The hydraulic tank of a small crawler is a welded sheet box, 290 × 84 mm outside with 3 mm walls, and needs a top that carries all its fittings. Measured along the long centre line from the middle, these are: two hose couplings M14 × 1.5 at -105 and -65 mm, with 10 mm of thread; a lifting eye M10 at 3 mm, with 12 mm; and a filler breather M24 × 1.5 at 107 mm, with 8 mm. Under each hose coupling hangs a 20 mm tube with a 14 mm bore, which ends below the oil. The full tank weighs about 12 kg and hangs from the eye when it is lifted out. There is no pressure inside, but rain and mud outside. We build 300 a year.

Every fitting screws straight into the lid, so the longest thread sets its thickness. The eye has 12 mm of thread, and a 12 mm plate takes all of it without welded bosses or nuts. The couplings and the breather then have thread to spare.

S235 is laser-cut, drilled and tapped in a jig, and welded to the tank. At 298 × 92 mm the plate stands 4 mm past the walls on every side, which gives the fillet weld a ledge.

All four holes lie on one line, so the jig needs only one row of bushes. The dip tubes are welded underneath, round the two port holes; their 14 mm bore matches the port. Tumbling takes the burrs off the edges before welding, so that fewer end up in the oil.

The part in CadQuery (millimetres):

```python
"""Tank lid."""

import cadquery as cq

PORT = 14
TANK_X = (-190, 100)
TANK_Y = (-180, -96)
TANK_LID_T = 12
TANK_FILLER_X = 62
TANK_EYE_X = -42
TANK_PORT_X = (-150, -110)

TANK_L, TANK_W, TANK_AT = TANK_X[1] - TANK_X[0], TANK_Y[1] - TANK_Y[0], (sum(TANK_X) / 2, sum(TANK_Y) / 2)


def make_tank_lid():
    lid = (
        cq.Workplane("XY")
        .box(TANK_L + 8, TANK_W + 8, TANK_LID_T, centered=(True, True, False))
        .edges("|Z")
        .fillet(4)
    )
    for d, x in ((24, TANK_FILLER_X), (10, TANK_EYE_X), *((PORT, x) for x in TANK_PORT_X)):
        lid = (
            lid.faces(">Z")
            .workplane(origin=(0, 0, TANK_LID_T))
            .pushPoints([(x - TANK_AT[0], 0)])
            .hole(d)
        )
    return lid


result = make_tank_lid()
```
